We need the door sill of a robot's cargo box, 50 a year. It closes the gap between the plastic shell and a conveyor belt, and keeps fingers out of the belt. Measure y forward from the box's rear face and z up from the floor.

- The shell's lower rear edge is rounded at 10 mm, starting from z 270. Its opening here is 400 mm wide.
- The belt turns round y 44, z 276, at a radius of 16.5 mm. Its top is at z 292.5.
- The drop-down door hinges at y 13, z 298, and its lower edge sweeps a radius of 16.3 mm. Shut, its edge is at z 286. Open, that edge's outer corner stops at y 27.2, z 290.
- Aluminium end plates, 2 mm thick, carry the part. Their outer faces are 402 mm apart. They cover its ends only from y 12 to y 27, up to z 280.

Parcels of 25 kg pass above it. Rain and frost reach it.

The section is the same all along, and a strip this thin would not keep its shape in moulded plastic. An extrusion in 6063-T6 gives the whole profile in one step. It is sawn to 398 mm, which leaves 1 mm at each end of the shell's opening.

The profile is a trough with 1.8 mm walls. The outer wall continues the shell's 10 mm curve and stops at z 282, 4 mm below the shut door. The floor starts at z 271, well under the door's sweep. Rain runs out at both ends, which the end plates leave open from about y 6 to y 12; plates that closed them would let water stand and freeze in the door's way.

The inner wall follows the belt at a radius of 17.5 mm. That leaves a 1 mm gap, too narrow for a finger. Its top is at z 291.9, or 0.6 mm below the belt, so a parcel's edge does not catch on it. The top starts at y 29.5, which clears the open door by 2.3 mm.

Corners are rounded by 0.5 mm. The alloy also welds to the aluminium end plates.

The model, in CadQuery:

```python
"""Sill. The door's sill, and the nip bar of the cargo belt; y and z are those of the robot."""

import cadquery as cq

BAND_TOP = 270
BOX_L = 495
BOX_H = 400
BOX_R = 10
DOOR_Z = (286, 646)
SILL_GAP = 4
SILL_Z = DOOR_Z[0] - SILL_GAP
SILL_L = 398
SILL_WALL, SILL_FLOOR, SILL_TIP_Y, SILL_EDGE = 1.8, 271, 33.5, 0.5
ROLLER_D = 30
ROLLER_Y = (44, 464)
ROLLER_Z = 276
BELT_T = 1.5
BED_TOP = ROLLER_Z + ROLLER_D / 2
BELT_TOP = BED_TOP + BELT_T
DEAD_PLATE_DROP = 0.6
NIP_GAP = 1  # wherever a belt runs in at a fixed edge


def bar(y, z, width, height):
    """A bar of the sill's length, with its low corner at y, z."""
    return (
        cq.Workplane("YZ", origin=(-SILL_L / 2, 0, 0))
        .moveTo(y, z)
        .rect(width, height, centered=False)
        .extrude(SILL_L)
    )


def rod(y, z, radius):
    """A rod of the sill's length, about y, z."""
    return cq.Workplane("YZ", origin=(-SILL_L / 2, 0, 0)).moveTo(y, z).circle(radius).extrude(SILL_L)


def shell_part(inset):
    """The low front edge of the shell, as a solid."""
    return (
        bar(inset, BAND_TOP + inset, BOX_L, BOX_H)
        .edges("|X")
        .fillet(BOX_R - inset)
        .intersect(bar(0, SILL_FLOOR + inset, SILL_TIP_Y, SILL_Z - SILL_FLOOR))
    )


def make_sill():
    """A trough. Its outer wall goes on from the shell's round edge; its inner wall rises between the cargo belt and the swing of the lower leaf."""
    roller, belt_r, top = (ROLLER_Y[0], ROLLER_Z), ROLLER_D / 2 + BELT_T + NIP_GAP, BELT_TOP - DEAD_PLATE_DROP
    return (
        shell_part(0)
        .cut(shell_part(SILL_WALL))
        .union(rod(*roller, belt_r + SILL_WALL))
        .union(bar(SILL_TIP_Y - 4, top - 4, 4, 4))
        .cut(rod(*roller, belt_r))
        .intersect(bar(0, SILL_FLOOR, SILL_TIP_Y, top - SILL_FLOOR))
        .edges("|X")
        # the walls run smoothly into their round edges at this height
        .filter(lambda e: round(e.Center().z) != BAND_TOP + BOX_R)
        .fillet(SILL_EDGE)
    )


result = make_sill()
```
